This panel closes the left side of a disinfection robot's base between two end covers. It gets knocked in hire, and depots replace it when it is dented. Datum: the wheel axle's line (x, rearward), the floor (z), and the panel's outer face (depth inward).

- The end covers stop at x = ±200.3.
- Top: the deck's underside at z = 295. M4 screws come down through it at x = -105 and 145, depth 14.
- Foot: M4 threaded spacers end at z = 45, at x = ±112, depth 14.
- Behind it: a tyre of 85 radius at x = 0, from depth 17; 20 mm pillars at x = 110, from depth 21, and at x = -200, from depth 16.
- Casters swivel about x = ±198, depth 67, and sweep 64 mm, up to 75 above the floor.
- A 92 mm square loudspeaker sits behind it at x = -133, z = 154, on M4 fixings 82.5 apart. Sound must get out, and fingers must not get in.
- Wiped with disinfectant. 100 a year.

A dented panel should be cheap to make again, so this is one laser-cut sheet of 1.5 mm 5052, folded at top and foot and powder coated white. It is 399.4 mm long, which leaves a narrow seam at each end. The cut edges are brushed round, to 0.2 to 0.5 mm, before folding and coating: a sharp edge can cut the hand that wipes it, and powder lies thin on it. Only the six holes for pressed nuts and studs stay sharp, because these grip by the metal at the hole's rim.

Both flanges are only 11 mm deep, which keeps the lower one 6 mm clear of the tyre. Two ears on each reach in to 20.5 mm and carry the screws. The top ears hold clinch nuts, because those screws come from above; the lower ones have 4.5 mm clearance holes.

The lower flange ends at x = ±160. Further out, the swivelling casters would strike it. Relief gaps of 2 mm at its ends let it fold separately from the wall.

The loudspeaker gets 169 holes of 3 mm in seven rings, a field 104 mm across. They are too small for a finger. Its four studs are pressed into 4 mm holes.

The part in CadQuery (millimetres):

```python
"""Left skirt."""

import cadquery as cq

SKIN = 1.5  # thickness of the sheet
CLEAR = {3: 3.4, 4: 4.5, 5: 5.5, 6: 6.6, 8: 9}  # clearance holes by thread
CLINCH_HOLE = {4: 5.4, 5: 6.4, 6: 8.7}  # holes for self-clinching nuts
SKIRT_Z = 43.5
SKIRT_SEAM, SEAM_GAP = 200, 0.6
SKIRT_FLANGE, SKIRT_LIP, SKIRT_SCREW_IN = 20, 11, 14
SKIRT_LIP_X = 160  # the lower lip ends here, clear of the casters
SKIRT_TOP_X, SKIRT_FOOT_X = 125, 112  # screws of a side skirt
VENT_X, VENT_Z, VENT_HOLE, VENT_STEP, VENT_RINGS = -133, 154, 3, 7.2, 7
FAN_PITCH = 82.5
DECK_TOP, DECK_T = 300, 5
DECK_Z = DECK_TOP - DECK_T
CAB_X = 20
SIDES = (-1, 1)
ON_FLOOR = (True, True, False)


def angle(foot, edge, way):
    """The section of a wall from foot to edge, bent there into a flange; way is 1 if the edge is above, -1 if below."""
    reach, bend = SKIRT_FLANGE + 1, 2 * SKIN
    return (
        cq.Workplane("YZ")
        .moveTo(0, foot)
        .lineTo(0, edge - way * bend)
        .tangentArcPoint((bend, edge), relative=False)
        .lineTo(reach, edge)
        .lineTo(reach, edge - way * SKIN)
        .lineTo(bend, edge - way * SKIN)
        .tangentArcPoint((SKIN, edge - way * bend), relative=False)
        .lineTo(SKIN, foot)
        .close()
    )


def grille(d, rings):
    """A round field of holes."""
    field = cq.Workplane("XZ", origin=(VENT_X, 0, VENT_Z)).circle(d / 2)
    for ring in range(1, rings + 1):
        field = field.polarArray(ring * VENT_STEP, 0, 360, 6 * ring).circle(d / 2)
    return field


half = SKIRT_SEAM - SEAM_GAP / 2
skirt = (
    angle(SKIRT_Z, DECK_Z, 1)
    .extrude(half, both=True)
    .cut(
        cq.Workplane("XY", origin=(0, 0, SKIRT_Z))
        .box(2 * SKIRT_LIP_X + 4, 10, 2 * SKIN + 2, centered=ON_FLOOR)
    )
    .union(angle(SKIRT_Z + 10, SKIRT_Z, -1).extrude(SKIRT_LIP_X, both=True))
)

# The flanges are cut back for wheel and pillars, and keep two ears each
for z, middle, spread, d in (
    (SKIRT_Z, 0, SKIRT_FOOT_X, CLEAR[4]),
    (DECK_Z - SKIN, CAB_X, SKIRT_TOP_X, CLINCH_HOLE[4]),
):
    ears = (
        cq.Workplane("XY", origin=(middle, SKIRT_LIP, z))
        .pushPoints([(i * spread, 0) for i in SIDES])
        .box(24, 19, SKIN, centered=ON_FLOOR)
        .edges("|Z")
        .fillet(4)
    )
    waste = (
        cq.Workplane("XY", origin=(0, SKIRT_LIP + 10, z))
        .rect(2 * half, 20)
        .extrude(SKIN)
        .cut(ears)
    )
    screws = (
        cq.Workplane("XY", origin=(middle, SKIRT_SCREW_IN, z))
        .pushPoints([(i * spread, 0) for i in SIDES])
        .circle(d / 2)
        .extrude(SKIN)
    )
    skirt = skirt.cut(waste).cut(screws)

fan_screws = (
    cq.Workplane("XZ", origin=(VENT_X, 0, VENT_Z))
    .rarray(FAN_PITCH, FAN_PITCH, 2, 2)
    .circle(4 / 2)
    .extrude(-SKIN)
)
skirt = skirt.cut(grille(VENT_HOLE, VENT_RINGS).extrude(-SKIN)).cut(fan_screws)

result = skirt
```
